Seal a round cable, 7 mm across, where it enters a plastic cap on a motor. IP55, up to 95 °C, 30,000 a year.

The cap is lowered over the cable last, so its slot is open at the bottom. Taking the cap's base as zero, the cable's axis runs at 4.9 mm. The pocket for the seal is 8.6 mm wide: round above the axis, nearly straight-sided below it down to the base. It is 3.2 mm long between two end walls, each with a slot 7.1 mm wide for the cable. A flat rubber gasket closes the pocket from below. It is 1.5 mm thick, and the cap's feet hold the base 1.15 mm off the motor. So it lies level with the base under the cap's walls, and presses up into the pocket by as much as 0.35 mm.

The seal is threaded on the cable before the cap goes down. Cable pull is taken elsewhere.

The pocket is an arch, so a plain round sleeve would leave two open corners at the bottom. This one is round above the cable and square below, and its flat foot stands on the gasket 4.9 mm under the cable's axis.

It is compression moulded in nitrile, which is soft enough to fill the slot and stands 95 °C.

The bore is 7 mm, so the sleeve slides along the cable by hand. The walls are 1 mm, which makes it 9 mm wide. Pressed into the 8.6 mm pocket, each wall shrinks to 0.8 mm. That 20% squeeze seals against cable and cap together. Over and under the cable, sleeve and gasket have 3.9 mm of rubber in 3.35 mm of room, a squeeze of 14%, which also seals the foot against the gasket.

At 3 mm long it leaves 0.2 mm in the pocket, which alone is too little room for the squeezed rubber. The sleeve holds about 109 mm³, and the pocket round the cable about 105 mm³, of which the gasket can take 10 mm³. The other 14 mm³ bulge about 0.5 mm into the two cable slots, which are open under the cable. Both ends have a 0.3 mm chamfer round the outside, and the mould parts where one of them ends.

The model, in build123d:

```python
"""Power sleeve. Fills the cap's slot round the lead, and stands on the gasket with its flat foot, toward -y. The origin is on the cable's axis, 4.9 mm above the cap's base."""

from build123d import *

PILOT_EDGE = 0.3
POWER_LEAD_D = 7
SLEEVE_WALL = 1
SLEEVE_L = 3
POWER_LEAD_H = 4.9

width = POWER_LEAD_D + 2 * SLEEVE_WALL
with BuildPart() as sleeve:
    with BuildSketch():
        Circle(width / 2)
        Rectangle(width, POWER_LEAD_H, align=(Align.CENTER, Align.MAX))
    extrude(amount=SLEEVE_L)
    chamfer(sleeve.edges().filter_by(Plane.XY), PILOT_EDGE)
    Hole(POWER_LEAD_D / 2)

result = sleeve.part
```
